To empty a pool cleaner, the owner lifts its filter basket by a folding handle, with up to 25 N when the mesh is clogged and the basket still holds water. The basket has two ears 2.6 mm thick, their outer faces 177 mm apart, each with a 4.3 mm eye on one common axis; folded, the handle lies on the basket's rim under a lid whose walls stand about 188 mm apart, and a latch blocks the way 62 mm from the axis. It must swing up by hand, fit without tools and last in chlorinated water; plan for 30,000 a year.

There is little room beside the ears, so the legs are only 4.6 mm wide and leave a fraction of a millimetre to the lid. Each has a 4 mm pin moulded on its inside, 3.4 mm long, which passes right through the ear. One pin goes in first, then the legs are sprung apart by about 3 mm for the other. Polypropylene bends that far without harm, and chlorine does little to it.

The bar can be deeper than the legs. I make it 9 mm deep and 4.4 mm thick, ending 58 mm from the axis, clear of the latch. With 25 N from a hand 80 mm wide, it sees about 15 MPa, fair for a short lift. Large curves lead from bar to legs, so the corners do not crack. The mould parts in the middle of the thickness and needs no slides.

The part in build123d (millimetres):

```python
"""Bail."""

import math
from functools import cache
from build123d import *

DRAFT = 1
SIDES = (1, -1)  # left, right
BAIL_X, BAIL_REACH, BAIL_T, BAIL_PIN, BAIL_LEG = (89, 93.6), (49, 58), 4.4, 4, 35  # its legs and its bar, each inside and outside; the legs' straight length


def slope(degrees):
    return math.tan(math.radians(degrees))


def corners(points):
    """Each corner (x, y[, radius]) of a closed outline, with the unit vectors to the corner before and after it."""
    spots = [Vector(p[0], p[1]) for p in points]
    for k, p in enumerate(points):
        yield spots[k], (spots[k - 1] - spots[k]).normalized(), (spots[(k + 1) % len(spots)] - spots[k]).normalized(), p[2] if len(p) > 2 else 0


def wire(points, plane=Plane.XY):
    """The closed outline through these corners, rounded where a corner has a radius."""
    ends = []
    for at, back, on, radius in corners(points):
        half = math.radians(back.get_angle(on)) / 2
        run, inward = radius / math.tan(half), (back + on).normalized() if radius else back
        ends.append((at + back * run, at + inward * (radius / math.sin(half) - radius), at + on * run, radius))
    edges = []
    for (first, middle, last, radius), following in zip(ends, ends[1:] + ends[:1]):
        if radius:
            edges.append(Edge.make_three_point_arc(first, middle, last))
        edges.append(Edge.make_line(last, following[0]))
    return plane * Wire(edges)


def inset(points, by):
    """The same outline drawn smaller all round."""
    hand = math.copysign(1, sum(a[0] * b[1] - a[1] * b[0] for a, b in zip(points, points[1:] + points[:1])))
    moved = []
    for at, back, on, radius in corners(points):
        before, after = Vector(back.Y, -back.X) * hand, Vector(-on.Y, on.X) * hand
        to = at + (before + after) * (by / (1 + before.dot(after)))
        convex = math.copysign(1, on.cross(back).Z * hand)
        moved.append((to.X, to.Y, max(radius - by * convex, 0.4) if radius else 0))
    return moved


def drafted(points, z0, z1, draft=DRAFT, plane=Plane.XY):
    """A prism that has this outline at z0 and narrows by the draft toward z1."""
    if not draft:
        return Solid.extrude(Face(wire(points, plane.offset(z0))), plane.z_dir * (z1 - z0))
    return Solid.make_loft([wire(points, plane.offset(z0)), wire(inset(points, abs(z1 - z0) * slope(draft)), plane.offset(z1))], ruled=True)


def peg(x, y, d, z0, z1, draft=DRAFT, plane=Plane.XY):
    """A boss or core pin: d across at z0, narrowing by the draft toward z1."""
    foot = Plane(plane.from_local_coords((x, y, z0)), x_dir=plane.x_dir, z_dir=plane.z_dir * math.copysign(1, z1 - z0))
    high = abs(z1 - z0)
    return Solid.make_cone(d / 2, d / 2 - high * slope(draft), high, foot) if draft else Solid.make_cylinder(d / 2, high, foot)


def pair(solid):
    """A feature and its mirror image on the other side."""
    return [solid, solid.mirror(Plane.YZ)]


@cache
def make_bail():
    """One pin goes into its eye; little more than 1 N springs the legs apart by 3.3 for the other. The origin is the middle of its pivot."""
    (inside, outside), (near, far), r = BAIL_X, BAIL_REACH, BAIL_T / 2
    half = [(outside, 0), (outside, far, far - BAIL_LEG), (-outside, far, far - BAIL_LEG), (-outside, 0), (-inside, 0), (-inside, near, near - BAIL_LEG), (inside, near, near - BAIL_LEG), (inside, 0)]
    with BuildPart() as bail:
        add([drafted(half, 0, side * r) for side in SIDES])
        add(pair(peg(0, 0, BAIL_T, inside, outside, 0, Plane.YZ) + peg(0, 0, BAIL_PIN, inside, inside - 3.4, 0, Plane.YZ)))
    return bail.part


result = make_bail()
```
